A light two-wheeled toy car lifts its nose when it starts, so it needs ballast low in the front of its shell. Datum: axle x = 0, centre plane y = 0, seam z = 0, nose toward -x.

- Add at least 3 mN m of nose-down moment about the axle.
- Fit inside the lower shell: inner floor at z = -18.4, side and nose walls curving up from it.
- Stay below a circuit board at z = -8.9, and clear its two posts (x = -44.6 to -40.8, |y| from 13.5).
- Stay below a second board, upright along the left flank, with its lower edge at z = -11.5 (x = -40 to -25, y = -13.2 to -12.2).
- Clear the roller housing (forward of x = -38, |y| < 5) and the cell's bay (behind x = -30.3, |y| < 11.7).
- Clear the gear case (behind x = -21.9) and the shell's side rails (behind x = -30, |y| from 16).
- Clear two towers at (-32.4, ±6.7), about 6 mm across.
- Sit on the shell's boss, 5.2 x 3.8 mm (x = -39 to -33.8), top at z = -13.6, with a pilot for a 1.7 x 6 mm screw at x = -35.7.
- Never rattle, and be harmless to pets if the shell breaks.
- 200,000 a year.

At about 34 mm ahead of the axle, 3 mN m takes 9 g. That is 1.2 cm³ of steel, which the room allows, and over 8 cm³ of plastic, which it doesn't. Lead has no place in a pet's toy. Die-cast zinc would be heavy enough, at about 11 g in this shape, but it is harmful too if swallowed. A lump 31 mm wide is too big for a cat to swallow, though not for a dog, whose stomach acid dissolves zinc into a poison. So the weight is 316L stainless steel, metal injection moulded, which also follows the awkward room without machining.

The weight fills the chin between its neighbours and comes to about 12.5 g (1.63 cm³ at 7.7 g/cm³). With its centre of mass 35 mm ahead of the axle, that gives 4.3 mN m. It spreads in two wings round the roller housing and the cell's bay, with notches for the towers. It keeps 0.2 mm from the shell's wall and 0.1 mm from the towers at its top. Sintering holds sizes to about 0.5%, which is 0.1 mm at the wing tips, 20 mm from the screw, and 0.04 mm at the towers; the gaps allow for that.

The top is flat at z = -11.8, which makes a simple parting face and a level base for sintering, and the straight sides taper by 2 degrees from there. Underneath, a pocket takes the shell's boss and leaves a seat 1.8 mm thick with a 1.9 mm hole. A 6 mm screw then has 4.2 mm in the boss.

The weight is still not wholly harmless to pets. A dog that gets it out of a broken shell can swallow it, and though steel won't poison the dog, even a steel lump can block a gut. Any 9 g lump that fits the chin could do the same, so the leaflet must also tell owners to take a broken car away. Whether that is enough is for the lead engineer to decide.

CAD program (FreeCAD, mm):

```python
"""Chin weight, metal injection moulded in 316L stainless steel."""

import math
import FreeCAD as App
import Part
from FreeCAD import Vector

DRAFT = 0.6
SEAM_Z = 23.3
NOSE_X, REAR_X = -31.5, -4.3
BODY_X, BODY_SPAN = (NOSE_X + REAR_X) / 2, REAR_X - NOSE_X
BODY_R, FLANK_R, FLANK_Y, CROWN_FULLNESS = 22.3, 12.6, 20.4, 2.25
WALL = 1.4
GROUND_CLEARANCE, BELLY_EDGE_R = 3.5, 8  # the belly is flat
BELLY_Z = GROUND_CLEARANCE - SEAM_Z
CLEAR_D = 1.9
BOSS_D = 3.8
TOWER_D = 5.6
TOWER_Z = 8
FRONT_TOWER_X = -32.4
FRONT_TOWER_Y = 6.7
WEIGHT_Z, WEIGHT_SCREW_X, WEIGHT_SEAT_T, WEIGHT_PLAY, WEIGHT_DRAFT = -11.8, -35.7, 1.8, 0.2, 2
WEIGHT_OUTLINE = [(-37.6, 0), (-37.6, 5.3), (-44.5, 5.3), (-44.5, 9.5), (-38.5, 15.4), (-23, 15.4), (-23, 11.9), (-30.5, 11.9), (-30.5, 0)]
WEIGHT_CORNER_R = 0.6


def lean(height, angle=DRAFT):
    return abs(height) * math.tan(math.radians(angle))


def post(x, y, d, root, tip, angle=DRAFT):
    """A drafted boss or cored hole along z, d across at its tip."""
    return Part.makeCone(d / 2 + lean(tip - root, angle), d / 2, abs(tip - root), Vector(x, y, root), Vector(0, 0, tip - root))


def oval(x, y, length, width, root, tip, angle=DRAFT):
    """A drafted round-ended pad or slot along z, with these sizes at its tip."""
    half = (length - width) / 2
    wires = []
    for z, r in ((root, width / 2 + lean(tip - root, angle)), (tip, width / 2)):
        a, b = Vector(x - half, y - r, z), Vector(x + half, y - r, z)
        c, d = Vector(x + half, y + r, z), Vector(x - half, y + r, z)
        wires.append(Part.Wire([
            Part.LineSegment(a, b).toShape(),
            Part.Arc(b, Vector(x + half + r, y, z), c).toShape(),
            Part.LineSegment(c, d).toShape(),
            Part.Arc(d, Vector(x - half - r, y, z), a).toShape(),
        ]))
    return Part.makeLoft(wires, True, True)


def crown_points(inset):
    """The body's section from flank to flank as (y, radius): a full ellipse, or the curve that lies inset under it."""
    n = CROWN_FULLNESS
    half = FLANK_Y / (1 - (FLANK_R / BODY_R) ** n) ** (1 / n)
    points = []
    for y in (FLANK_Y * share for share in (0, 0.3, 0.57, 0.78, 0.91, 1)):
        r = BODY_R * (1 - (y / half) ** n) ** (1 / n)
        normal = Vector((y / half) ** (n - 1) / half, (r / BODY_R) ** (n - 1) / BODY_R, 0).normalize()
        points.append((y - inset * normal.x, r - inset * normal.y))
    return [(-y, r) for y, r in points[:0:-1]] + points


def skin(inset=0.0):
    """The body's outer form, or the form that lies inset under it."""
    points = [Vector(NOSE_X, y, r) for y, r in crown_points(inset)]
    curve = Part.BSplineCurve()
    curve.interpolate(points)
    first, last = points[0], points[-1]
    sides = Part.makePolygon([last, Vector(NOSE_X, last.y, 0), Vector(NOSE_X, first.y, 0), first])
    crown = Part.Face(Part.Wire([curve.toShape()] + sides.Edges))
    nose = crown.revolve(Vector(NOSE_X, 0, 0), Vector(0, -1, 0), 180)
    half = nose.fuse(crown.extrude(Vector(BODY_SPAN, 0, 0))).removeSplitter()
    body = half.fuse(half.rotated(Vector(BODY_X, 0, 0), Vector(0, 1, 0), 180)).removeSplitter()
    body = body.cut(Part.makeBox(100, 60, 10, Vector(BODY_X - 50, -30, BELLY_Z + inset - 10)))
    belly = min(body.Faces, key=lambda f: f.CenterOfMass.z)
    return body.makeFillet(BELLY_EDGE_R - inset, belly.Edges)


def side_normal(start, end):
    """The outward normal of a side of the plan, which runs clockwise."""
    way = (end - start).normalize()
    return Vector(-way.y, way.x, 0)


def plan_arcs():
    """The plan's arcs in order: centre, radius (negative if hollow), and outward normals at start, middle and end."""
    r = WEIGHT_CORNER_R
    points = [Vector(x, y, 0) for x, y in WEIGHT_OUTLINE]
    arcs = []
    for before, corner, after in zip(points, points[1:], points[2:]):
        n0, n1 = side_normal(before, corner), side_normal(corner, after)
        size = -r if n0.cross(n1).z > 0 else r
        centre = corner - (n0 + n1) * (size / (1 + n0.dot(n1)))
        arcs.append((centre, size, n0, (n0 + n1).normalize(), n1))

    # room for the front tower, open to the rear
    tower = Vector(FRONT_TOWER_X, FRONT_TOWER_Y, 0)
    tower_r = TOWER_D / 2 + lean(TOWER_Z - WEIGHT_Z) + WEIGHT_PLAY / 2
    dx = points[-1].x - r - tower.x
    dy = math.sqrt((tower_r + r) ** 2 - dx ** 2)
    rear = Vector(1, 0, 0)
    upper = Vector(-dx, -dy, 0).normalize()
    lower = Vector(-dx, dy, 0).normalize()
    arcs.append((tower + Vector(dx, dy, 0), r, rear, (rear + upper).normalize(), upper))
    arcs.append((tower, -tower_r, upper, rear, lower))
    arcs.append((tower + Vector(dx, -dy, 0), r, lower, (lower + rear).normalize(), rear))

    def flip(v):
        return Vector(v.x, -v.y, 0)

    return arcs + [(flip(c), size, flip(n1), flip(nm), flip(n0)) for c, size, n0, nm, n1 in reversed(arcs)]


def plan(z, inset=0.0):
    """The weight's outline at height z, moved in by inset."""
    arcs = []
    for centre, size, *normals in plan_arcs():
        arcs.append([centre + n * (size - inset) + Vector(0, 0, z) for n in normals])
    edges = []
    for arc, following in zip(arcs, arcs[1:] + arcs[:1]):
        edges.append(Part.Arc(*arc).toShape())
        # the tower's arc runs straight into its corner rounds
        if arc[2].distanceToPoint(following[0]) > 1e-6:
            edges.append(Part.LineSegment(arc[2], following[0]).toShape())
    return Part.Wire(edges)


weight = Part.makeLoft([plan(WEIGHT_Z), plan(BELLY_Z, lean(WEIGHT_Z - BELLY_Z, WEIGHT_DRAFT))], True, True)
weight = weight.common(skin(WALL + WEIGHT_PLAY))
weight = weight.cut(oval(WEIGHT_SCREW_X - 2, 0, BOSS_D + 4 + 2 * WEIGHT_PLAY, BOSS_D + 2 * WEIGHT_PLAY, BELLY_Z, WEIGHT_Z - WEIGHT_SEAT_T, WEIGHT_DRAFT))
weight = weight.cut(post(WEIGHT_SCREW_X, 0, CLEAR_D, WEIGHT_Z - WEIGHT_SEAT_T, WEIGHT_Z, WEIGHT_DRAFT))

result = weight
Part.show(result)
```
